A left-handed torsion spring drives a belt tensioner's arm, giving 6.3, 9.1 and 11.9 N m within 10% at 15, 30 and 45° of swing from rest, with a stop at 50°; it must wind tighter under load. It lies between two floors 25.3 mm apart, in a chamber 62.1 mm across at its narrowest and round arbors 44.6 mm across, whose off-centre feet carry the end turns. Each floor has a round anchor of 7.65 mm radius centred 17.3 mm off the axis, the second standing 252° on from the first in the winding direction at rest, and 3,000 springs a year run greased, indoors, at −5 to 40 °C.

Torque and room together fix the coil. Fitted at rest, music wire of 5.1 mm at 55 mm mean diameter is 60.1 mm outside, within the chamber. The anchors allow 3.7 turns, which give 206,000 × 5.1⁴ / (64 × 55 × 3.7) = 10,700 N mm/rad.

Fitted with 18° of wind-up, the spring gives about 6.2, 9.0 and 11.8 N m at the three angles. At the stop it reaches 12.7 N m and about 1,050 MPa, which stress-relieved music wire stands. Its bore has then shrunk to 47.9 mm and still clears the arbors above their feet.

The program draws the spring as coiled, before it is wound up by those 18°. Coiled to the shape it has at rest, with its hooks 252° apart like the anchors, it would sit slack there and give only 2.8, 5.6 and 8.4 N m, far too little. So it is coiled 18° short of that shape: 3.65 turns at 55.75 mm mean diameter, with the second hook 234° on from the first. At 60.9 mm outside it still goes into the chamber.

Coiled at a pitch of 5.53 mm, the spring has 0.36 mm between turns at rest and 0.16 mm fully wound, so the coils don't rub on each other.

Both ends are hooks bent inward to the anchors' 7.65 mm radius, 1.5 wire diameters, which the former can bend. They turn 95°, past square, so that load draws them onto the anchors. The wire is coiled on a former, blackened and oiled.

The part in CadQuery (millimetres):

```python
"""Left spring, drawn as coiled; fitting it winds it up by its preload. hand: 1 is wound right, -1 left."""

from math import cos, radians, sin
import cadquery as cq

REST = 32
PRELOAD = 18  # degrees of wind-up at rest
GAP = 0.8  # between case and arm
ANCHOR = 110
ARM_T = 15
CEILING = 3
CASE_H = 15
FLOOR = 2.5
WIRE, FITTED_R, FITTED_WRAP = 5.1, 27.5, 3 * 360 + 2 * ANCHOR + REST  # on its anchors at rest
WRAP = FITTED_WRAP - PRELOAD  # as coiled
COIL_R = FITTED_R * FITTED_WRAP / WRAP  # the same length of wire in fewer turns
HOOK_R, HOOK_ANGLE, HOOK_L = 2 * WIRE, 95, 2  # past square, so that a hook draws itself onto its anchor
COIL_H = CASE_H + GAP + ARM_T - FLOOR - CEILING - WIRE  # a hook lies on each floor
COIL_PITCH = COIL_H * 360 / WRAP


def polar(radius, angle):
    return radius * cos(radians(angle)), radius * sin(radians(angle))


def spring_path():
    """Centre line of the right-hand spring: the case's hook at z = 0, and the coil."""
    coil = cq.Wire.makeHelix(COIL_PITCH, COIL_H, COIL_R)
    (mid_x, mid_y), (end_x, end_y) = polar(HOOK_R, -HOOK_ANGLE / 2), polar(HOOK_R, -HOOK_ANGLE)
    bend_x = COIL_R - HOOK_R
    hook = (
        cq.Workplane("XY")
        .moveTo(COIL_R, 0)
        .threePointArc((bend_x + mid_x, mid_y), (bend_x + end_x, end_y))
        .polarLine(HOOK_L, -90 - HOOK_ANGLE)
        .wire()
    )
    return hook, coil


hand = -1

hook_path, coil_path = spring_path()
section = cq.Workplane("XZ").moveTo(COIL_R, 0).circle(WIRE / 2)
hook = section.sweep(hook_path)
coil = cq.Workplane("XZ").moveTo(COIL_R, 0).circle(WIRE / 2).sweep(coil_path, isFrenet=True)

# the arm's hook is the case's, turned over about the middle of the coil
arm_hook = hook.rotate((0, 0, COIL_H / 2), (*polar(1, WRAP / 2), COIL_H / 2), 180)
spring = hook.union(coil).union(arm_hook)

result = spring if hand > 0 else spring.mirror("XZ")
```
